- Guides hot air from a gun down over a cable. A perforated arch, welded in afterwards, blows it onto the cable.
- Datum: the rim of the gun's outlet, on its axis.
- Outlet: 32 mm outside for 27 mm up from the rim, 29 mm bore, pointing down. At its rear, 4.5 mm above the rim, it has a conical dimple for an M4 cone-point screw.
- The arch is 0.8 mm sheet with an inner radius of 23 mm. Its centre lies 41 mm below the rim, and its legs end 67 mm below, in feet bent outward that close the hood's underside. It runs along the cable.
- The head dips into pockets at least 70 mm long and 76 mm wide, and must sweep along them by about 25 mm.
- Air 250 °C, at most 350 °C, 3 g/s.
- It hangs on a lifting axis, so it should be light. 100 a year.

The pocket fixes the hood: 40 mm along the cable leaves 30 mm for the sweep and its margins, and 70 mm across leaves 3 mm a side.

Folded sheet would need many welded seams between square hood, round neck and screw boss. An investment casting makes them one piece with 2 mm walls, and 304 stands the heat without scaling. At 100 a year a simple two-part wax die is justified. Above the skirt the hood tapers toward the neck, so air spreads across the arch.

The neck, 36 mm outside, is bored to 32.1 mm for 22 mm. The bore's floor stops on the outlet's rim and sets the height. A boss at the rear gives the M4 cone screw enough thread; in its dimple, the screw fixes angle and height. The front of the neck has a slit 13 mm long.

An arch of 23.8 mm radius is cast through both end walls, as the seat for the welded sheet.

The part in build123d (millimetres):

```python
"""Head. The origin is on the outlet's axis, 114 mm above its rim, which lies at z = -114; x runs along the cable, y to the rear, z up."""

import math
from collections import namedtuple
from functools import cache
from build123d import *

FRONT = (0, -1, 0)
CUT = Mode.SUBTRACT
PITCH = {2.5: 0.45, 3: 0.5, 4: 0.7, 5: 0.8, 6: 1, 8: 1.25}
Holes = namedtuple("Holes", "note at along d depth blind tap ream cbore seat csk", defaults=(False, False, False, 0, 0, 0))


def tapped(note, m, at, along, depth, blind=False):
    return Holes(note, at, along, m, depth, blind, tap=True)


def core(h):
    """Diameter and depth of the drilled hole under a thread or a reamed seat."""
    if h.tap:
        return round(h.d - PITCH[h.d], 2), h.depth + 3 * PITCH[h.d] * h.blind
    return (round(h.d - 0.2, 1), h.depth + 0.6 * h.blind) if h.ream else (h.d, h.depth)


def pair(half, middle=0):
    return middle - half, middle + half


SEAT_CHAMFER = 0.5
COLLAR_LOW = -114
OUTLET_D = 32
OUTLET_BORE = 29
HEAD_W, HEAD_D, HEAD_WALL, HEAD_LOW, HEAD_SHOULDER, HEAD_CROWN, HEAD_TOP = 40, 70, 2, -181, -131, -114, -92
HEAD_NECK_D, HEAD_BORE, HEAD_SCREW_Z, HEAD_BOSS, HEAD_SLIT, HEAD_SLIT_L = 36, OUTLET_D + 0.1, -109.5, 22, 1.5, 13
ARCH_R = 23
ARCH_Z = -155
LINER_T = 0.8
HEAD_HOLE = tapped("set screw", 4, [(0, HEAD_BOSS, HEAD_SCREW_Z)], FRONT, HEAD_BOSS - OUTLET_D / 2 + 1)


def block(xs, ys, zs, mode=Mode.ADD, on=Plane.XY):
    with Locations(on.location * Pos(sum(xs) / 2, sum(ys) / 2, sum(zs) / 2)):
        Box(abs(xs[1] - xs[0]), abs(ys[1] - ys[0]), abs(zs[1] - zs[0]), mode=mode)


def rod(d, zs, at=((0, 0),), mode=Mode.ADD, on=Plane.XY):
    with Locations(*[on.location * Pos(p[0], p[1], sum(zs) / 2) for p in at]):
        Cylinder(d / 2, abs(zs[1] - zs[0]), mode=mode)


def raised(sketch, zs, mode=Mode.ADD, on=Plane.XY):
    extrude(on.offset(min(zs)).location * sketch, amount=abs(zs[1] - zs[0]), dir=on.z_dir, mode=mode)


def outline(corners):
    """A sketch through corners (x, y), or (x, y, radius) where one is rounded."""
    area = sum(a[0] * b[1] - b[0] * a[1] for a, b in zip(corners, [*corners[1:], corners[0]]))
    with BuildSketch() as shape:
        Polygon(*[c[:2] for c in corners][:: 1 if area > 0 else -1], align=None)
        for c in corners:
            if len(c) > 2 and c[2]:
                fillet(shape.vertices().sort_by_distance((c[0], c[1], 0))[0], c[2])
    return shape.sketch


def mirrored(half):
    """The corners of an outline that is symmetric about x = 0."""
    return half + [(-c[0], *c[1:]) for c in reversed(half)]


def turned(profile, mode=Mode.ADD, on=Plane.XY):
    """Revolves corners (radius, z)."""
    revolve(on.location * (Plane.XZ * outline(profile)), Axis(on.origin, on.z_dir), mode=mode)


def mouths(h, depth=0):
    """A place at each hole, z pointing out of it."""
    return [Plane(Vector(p) + Vector(h.along) * depth, z_dir=-Vector(h.along)).location for p in h.at]


def drill(*holes):
    for h in holes:
        d, depth = core(h)
        profile = [(h.cbore / 2, 0), (h.cbore / 2, -h.seat), (h.d / 2, -h.seat)] if h.cbore else [(h.csk / 2, 0), (h.d / 2, (h.d - h.csk) / 2)] if h.csk else [(h.d / 2, 0)]
        profile += [(h.d / 2, -h.depth)] + ([(d / 2, -h.depth), (d / 2, -depth)] if depth > h.depth else [])
        with BuildPart() as tool:
            turned([(0, 0), *profile, (0, -depth - h.blind * d / 2 * math.tan(math.radians(20)))])
        with Locations(*mouths(h)):
            add(tool.part, mode=CUT)


def bore(d, depth, on):
    """A seat with its lead-in, sunk from a plane."""
    turned([(0, 0), (d / 2 + SEAT_CHAMFER, 0), (d / 2, -SEAT_CHAMFER), (d / 2, -depth), (0, -depth)], CUT, on)


def octagon(width, depth, corner):
    return outline(mirrored([(width / 2 - corner, -depth / 2), (width / 2, corner - depth / 2), (width / 2, depth / 2 - corner), (width / 2 - corner, depth / 2)]))


def hood(inset, neck, past=0):
    """The head's outer form, or with an inset its room."""
    skirt, crown = octagon(HEAD_W - 2 * inset, HEAD_D - 2 * inset, 1), octagon(HEAD_W - 2 * inset, HEAD_NECK_D + 2 - 2 * inset, 7 - inset / 2)
    with BuildPart() as form:
        raised(skirt, (HEAD_LOW - past, HEAD_SHOULDER - inset / 2))
        loft([Pos(0, 0, HEAD_SHOULDER - inset / 2) * skirt, Pos(0, 0, HEAD_CROWN - inset) * crown], ruled=True)
        if inset:
            fillet(form.edges().group_by(Axis.Z)[-1], 0.8)
        rod(neck, (HEAD_CROWN - inset, HEAD_TOP + past))
        if not inset:
            fillet(form.edges().filter_by(GeomType.CIRCLE).sort_by(Axis.Z)[0], 0.8)
    return form.part


def arch_room(r, half_width):
    with BuildPart() as room:
        rod(2 * r, pair(half_width), [(0, ARCH_Z)], on=Plane.YZ)
        block(pair(half_width), pair(r), (HEAD_LOW - 5, ARCH_Z))
    return room.part


@cache
def head_casting():
    with BuildPart() as casting:
        add(hood(0, HEAD_NECK_D))
        raised(outline(mirrored([(14, 9), (4.5, HEAD_BOSS, 2)])), (HEAD_SHOULDER, HEAD_TOP))  # boss for the set screw
        add(hood(HEAD_WALL, OUTLET_BORE, 1), mode=CUT)
        add(arch_room(ARCH_R + LINER_T, HEAD_W), mode=CUT)
    return casting.part


@cache
def make_head():
    with BuildPart() as head:
        add(head_casting())
        bore(HEAD_BORE, HEAD_TOP - COLLAR_LOW, Plane.XY.offset(HEAD_TOP))  # its floor stops on the outlet's rim
        with BuildSketch(Plane.XZ):
            with Locations((0, HEAD_TOP)):
                SlotOverall(2 * HEAD_SLIT_L, HEAD_SLIT, rotation=90)
        extrude(amount=HEAD_NECK_D, mode=CUT)
        drill(HEAD_HOLE)
    return head.part


result = make_head()
```
